Each large joint of a robot arm needs a body that holds its drive and carries the next link at a right angle. Joint axis z and neck axis +x cross at the datum.

- Drive, inserted from −z: flange Ø106.5 whose rear face seats at z = −13; barrel Ø87.94 on to z = 28.5; twelve M4 on Ø98, the first at 15°, each with 10 mm left for thread.
- Output seal: Ø107 bore, z = −60.5 to −54.
- Next link's cup: mouth at x = 62, Ø98 inside, 11 deep, eight radial M4 at x = 67.5, in pairs 12° either side of each quarter.
- Cap, about Ø116, on a plane tilted 13° that crosses the axis at z = 44.5, high toward the neck.
- A 6 mm cable runs from the rear past the barrel into the neck.
- 175 Nm; 16 W of heat; splashes. 360 a year.

Two hollow cylinders meeting at right angles would turn most of a billet into chips. At 360 a year one sand pattern pays, and A356 casts well and conducts the motor's heat.

The barrel is Ø116 with a 4 mm wall, in line with the cap. The neck is Ø112 and blends in with R12; the inside corners are R2. An inner rib 10 mm thick, bored Ø88, centres and seats the drive. It takes the twelve M4 threads: 175 / 0.049 / 12 = 300 N each. Behind it, 10 mm between the barrel and the wall lets the cable pass.

Machining is kept to what mates: the Ø107 bore with a lead-in for the seal, the rib's face and bore, the tilted rim, and the neck's spigot. That spigot is Ø97.9 × 10.5 with an Ø84 bore, so its 7 mm wall holds a full M4 thread and the cup seats on the shoulder. Paint covers the outside.

The part in build123d (millimetres):

```python
"""Large housing."""

import math
from types import SimpleNamespace as Sizes
from build123d import *

SEAM_GAP = 0.5
PILOT = 0.1
CAST_RADIUS = 2
LARGE = Sizes(
    name="Large", r=58, wall=4, front=60.5, neck=62, neck_r=56, neck_wall=6.5, blend=12, rim=44.5, slant=13,
    band=11, spigot=98, spigot_bore=84, cup=110, ring_bore=107.6, seat=107, floor=7, cord=2, radial=4, radial_length=12,
    radial_angles=[90 * k + a for k in range(4) for a in (-12, 12)],
    gear_length=36, gear_flange=10, gear_nose=85, gear_output=66, gear_pilot=70, hub=26, wave=12,
    gear_pcd=98, gear_screws=12, gear_screw=4, gear_screw_length=25, output_pcd=48, output_screw=8, output_screw_length=16,
    sleeve=88, sleeve_flange=5, rib=10, stator=76, stator_length=38, magnet=51, magnet_seat=28,
    magnet_length=30, rotor_hub=18, boss=42, web=8, stator_lift=-4, winding_room=1, plate=4.5,  # its windings reach over both bearings' bosses
    bearing="6805", bearing_bore=25, bearing_d=37, bearing_width=7, bearing_split=28.8,
    shaft_end=23, shaft_bore=19, tube=18, plate_rim=2.5, plate_hub=74,
    pillar=3, pillar_flats=5, pillar_pcd=82, pillar_low=24, pillar_high=10,
    star_tip=30, star_root=22, star_thick=3, solenoid=(14, 16, 10.5), solenoid_at=26.5, pin=5, solenoid_screw=3, solenoid_pitch=24,
    clutch=Sizes(d=37, hub=28, flat=0.8, flange=2.5, lining=1, washer=1.5, spring=3, free=5, newtons=150),
    encoder=36, board=100, lead_at=33, lead_hole=5, lead=1.9, cable=6, plug_at=40, bus_poles=8, bus_front=13, pegs=(-2.35, 2.35), aside=3.5,
    phases=Sizes(at=(8.4, 39.5), pitch=3, body=(12.5, 12.7, 7.4), plug=8, notch=(19.5, 34), pegs=(0,), kind="Micro-Fit 3.0", rating="two 8.5 A contacts a phase"),
    cap_top=75, cap_wall=3, cap_edge=4, groove=2.4, groove_pitch=5, ratio=120, rated=125, peak=150,
    grams=dict(case=900, output=380, wave=220, stator=690, rotor=255, solenoid=18), motor="420 W 1.35 Nm continuous, stack of 30, to 4000 rpm", gear="25")
SMALL = Sizes(
    name="Small", r=39, wall=3.5, front=50, neck=42, neck_r=37.5, neck_wall=5.5, blend=8, rim=28.5, slant=16,
    band=9.5, spigot=64, spigot_bore=53, cup=73, ring_bore=71.4, seat=70, floor=5, cord=1.5, radial=3, radial_length=10,
    radial_angles=[60 * k + 30 for k in range(6)],
    gear_length=26, gear_flange=6.5, gear_nose=55, gear_output=40, gear_pilot=44, hub=15, wave=8,
    gear_pcd=64, gear_screws=8, gear_screw=3, gear_screw_length=16, output_pcd=27, output_screw=4, output_screw_length=12,
    sleeve=57, sleeve_flange=3.5, rib=8, stator=48, stator_length=19, magnet=27, magnet_seat=17.5,
    magnet_length=13, rotor_hub=13, boss=None, web=7, stator_lift=2, winding_room=1.5, plate=6.5,
    bearing="6802", bearing_bore=15, bearing_d=24, bearing_width=5, bearing_split=17.9,
    shaft_end=13.5, shaft_bore=11, tube=10, plate_rim=2.5, plate_hub=46,
    pillar=2.5, pillar_flats=4, pillar_pcd=52, pillar_low=20, pillar_high=10,
    star_tip=18.5, star_root=13, star_thick=2, solenoid=(10, 11, 8), solenoid_at=16.5, pin=3, solenoid_screw=2, solenoid_pitch=17,
    clutch=Sizes(d=22, hub=17, flat=0.6, flange=1.5, lining=0.5, washer=1, spring=2, free=3.5, newtons=50),
    encoder=22, board=67, lead_at=20.3, lead_hole=3.2, lead=1.2, cable=3.5, plug_at=27, bus_poles=4, bus_front=6.5, pegs=(0,), aside=0.5,
    phases=Sizes(at=(4, 26), pitch=2.5, body=(11.5, 9.9, 6.1), plug=2.5, notch=(8.5, 22), pegs=(), kind="JST XH", rating="one 3 A contact a phase"),
    cap_top=57, cap_wall=2.5, cap_edge=3, groove=1.8, groove_pitch=4, ratio=100, rated=14, peak=28,
    grams=dict(case=335, output=130, wave=55, stator=150, rotor=35, solenoid=6), motor="100 W 0.32 Nm", gear="14")
BOARD = 1.6
READ_HEAD = 1.5
AIR_GAP = 0.5
WAVE_WASHER = 0.5
LIP = 1.5
BUS_PITCH = 3
for j in LARGE, SMALL:  # heights along the joint's axis
    j.z_cup = -j.front - SEAM_GAP - j.band
    j.z_output = j.z_cup + j.band + j.floor
    j.z_gear = j.z_output + j.gear_length
    j.z_rib = j.z_gear + j.sleeve_flange
    j.z_bearing = j.z_gear + 2 + LIP + WAVE_WASHER
    j.z_web = j.z_gear + 2 + j.web
    j.z_stator = j.z_web + j.stator_lift
    j.z_rotor = j.z_stator + (j.stator_length - j.rotor_hub) / 2  # where its hub lies on the shaft's collar
    j.z_pilot = j.z_stator + j.stator_length + j.winding_room
    j.z_sleeve = j.z_pilot + 1.5
    j.z_plate = j.z_pilot + j.plate
    j.z_rear_bearing = j.z_plate - LIP - j.bearing_width
    j.z_star = j.z_plate + j.solenoid[2] + 1.5
    j.z_clutch = j.z_star - j.clutch.lining - j.clutch.spring - 2 * j.clutch.washer
    j.z_hub = j.z_star + j.star_thick + j.clutch.lining + j.clutch.flange
    j.z_board = j.z_sleeve + j.plate_rim + j.pillar_low
    j.z_ring = j.z_board + BOARD + READ_HEAD + AIR_GAP
    j.z_boss = j.z_board + BOARD + j.pillar_high
    j.offset = j.neck - j.z_cup  # from one joint's axis to the next neck's
    j.stroke = j.star_thick + 0.7  # of the brake's pin
    j.header = BUS_PITCH * j.bus_poles / 2 + 3.7
    j.bus_line = (j.encoder + j.header) / 2 + 0.7  # how far from the axis the bus plugs lie
    j.gap = (j.sleeve / 2 + j.r - j.wall) / 2  # the loom's way between motor and wall
PITCH = {2: 0.4, 2.5: 0.45, 3: 0.5, 4: 0.7, 5: 0.8, 6: 1, 8: 1.25, 10: 1.5, 12: 1.75}
UP = (Align.CENTER, Align.CENTER, Align.MIN)
CUT = Mode.SUBTRACT


def sin(a):
    return math.sin(math.radians(a))


def cos(a):
    return math.cos(math.radians(a))


def tan(a):
    return math.tan(math.radians(a))


def polar(r, a, z=0):
    return Vector(r * cos(a), r * sin(a), z)


def facing(at, out):
    """A place on a face, its z pointing out of the face."""
    return Plane(at, z_dir=out).location


def circle_of(pcd, count, z, way=1, start=0):
    return [facing(polar(pcd / 2, start + 360 * k / count, z), (0, 0, way)) for k in range(count)]


def radially(d, angles, z):
    return [facing(polar(d / 2, a, z), polar(1, a)) for a in angles]


def holes(places, d, depth, tap=False, sink=0, ream=False, blind=False, pitch=None):
    """Like holes that go into the faces at these places."""
    return Sizes(places=places, d=d, depth=depth, tap=tap, sink=sink, ream=ream, blind=blind, pitch=pitch or PITCH.get(d))


def tapped(places, d, depth, blind=False, pitch=None):
    return holes(places, d, depth, tap=True, blind=blind, pitch=pitch)


def drill(*sets):
    """Cuts the holes from the part that is being built; a blind thread has three pitches of core hole under it."""
    for h in sets:
        core = h.d - h.pitch if h.tap else h.d
        end = h.depth + (3 * h.pitch if h.tap and h.blind else 1 if h.ream and h.blind else 0)
        top = [(h.sink / 2, 0.3), (h.sink / 2, 0), (h.d / 2, (h.d - h.sink) / 2)] if h.sink else [(h.d / 2, 0.3)]
        foot = [(core / 2, -h.depth)] * h.tap + [(core / 2, -end), (0, -end - core / 2 / tan(59))] if h.blind else [(0, -h.depth)]
        wall = [] if h.blind and not h.tap else [(h.d / 2, -h.depth)]
        cutter = Solid.revolve(Face(Wire.make_polygon([(r, 0, z) for r, z in [(0, 0.3), *top, *wall, *foot]])), 360, Axis.Z)
        add([at * cutter for at in h.places], mode=CUT)


def outline(points, plane=Plane.XY):
    """A sketch through corners (u, v); a third number chamfers that corner, or rounds it if negative."""
    with BuildSketch(plane) as sketch:
        with BuildLine():
            Polyline(*[p[:2] for p in points], close=True)
        make_face()
        for u, v, size in (p for p in points if len(p) > 2):
            corner = sketch.vertices().sort_by_distance((u, v, 0))[0]
            chamfer(corner, size) if size > 0 else fillet(corner, -size)
    return sketch.sketch


def turned(points):
    """Half the section of a round piece, from corners (diameter, z)."""
    return outline([(d / 2, *rest) for d, *rest in points], Plane.XZ)


def make_ring(d, bore, z0, z1, *edge):
    with BuildPart() as ring:
        revolve(turned([(bore, z0, *edge * bool(bore)), (d, z0, *edge), (d, z1, *edge), (bore, z1, *edge * bool(bore))]), Axis.Z)
    return ring.part


X = Vector(1, 0, 0)
Z = Vector(0, 0, 1)
NECK = Plane((0, 0, 0), Z, X).location  # a neck's own frame in its housing


def spigot_profile(j, z):
    """The spigot that a flange or link tube slips over, standing on a shoulder at z."""
    return [(j.spigot - PILOT, z), (j.spigot - PILOT, z + j.band - SEAM_GAP, 0.5), (j.spigot_bore, z + j.band - SEAM_GAP)]


def spigot_holes(j, z, frame=Location()):
    return tapped([frame * at for at in radially(j.spigot - PILOT, j.radial_angles, z + j.band / 2)], j.radial, (j.spigot - j.spigot_bore) / 2 + 1)


def rim_plane(j, above=0):
    """The slanted seam between housing and cap."""
    return Plane((0, 0, j.rim), (cos(j.slant), 0, sin(j.slant)), (-sin(j.slant), 0, cos(j.slant))).offset(above)


def gear_places(j, z):
    return circle_of(j.gear_pcd, j.gear_screws, z, -1, 180 / j.gear_screws)


def housing_skin(j):
    """Barrel and neck with their blend, both longer than the housing."""
    with BuildPart() as skin:
        Cylinder(j.r, 4 * j.r, rotation=(0, 0, 180))
        with BuildSketch(Plane.YZ):
            Circle(j.neck_r)
        extrude(amount=2 * j.r)
        fillet(skin.edges().filter_by(GeomType.BSPLINE), j.blend)
    return skin.part


def housing_room(j, stock=0, beyond=5):
    """The inside of a housing, with stock left on the faces that are machined."""
    seat, hole, rear = j.seat - 2 * stock, j.sleeve - 2 * stock, 2 * (j.r - j.wall)
    z0, z1 = -j.front - beyond, j.rim + j.r * tan(j.slant) + beyond
    with BuildPart() as room:
        add(NECK * make_ring(2 * (j.neck_r - j.wall), 0, 0, j.neck - j.neck_wall, -CAST_RADIUS))
        add([make_ring(rear + 1.5, 0, j.z_rib, j.z_rib + j.rib), make_ring(j.seat - 0.2, 0, j.z_rib - stock, j.z_rib + 1)], mode=CUT)
        revolve(turned([(0, z0), (seat, z0), (seat, j.z_rib - stock, *[-CAST_RADIUS] * bool(stock)), (hole, j.z_rib - stock), (hole, j.z_rib + j.rib),
                        (rear, j.z_rib + j.rib, -CAST_RADIUS), (rear, z1), (0, z1)]), Axis.Z)
        add(NECK * make_ring(j.spigot_bore, 0, j.neck - j.neck_wall - 0.5, j.neck + j.band + beyond))
    return room.part


def housing_holes(j):
    return [spigot_holes(j, j.neck, NECK), tapped(gear_places(j, j.z_rib), j.gear_screw, j.rib + 0.5)]


j = LARGE

with BuildPart() as housing:
    add(housing_skin(j))
    split(bisect_by=Plane.XY.offset(-j.front), keep=Keep.TOP)
    split(bisect_by=rim_plane(j), keep=Keep.BOTTOM)
    split(bisect_by=Plane.YZ.offset(j.neck), keep=Keep.BOTTOM)
    revolve(NECK * turned([(j.spigot_bore, j.neck), *spigot_profile(j, j.neck)]), Axis.X)
    add(housing_room(j), mode=CUT)
    with Locations((0, 0, -j.front)):
        Cone(j.seat / 2 + 0.5, j.seat / 2, 0.5, align=UP, mode=CUT)  # lead-in for the seal
    drill(*housing_holes(j))

result = housing.part
```
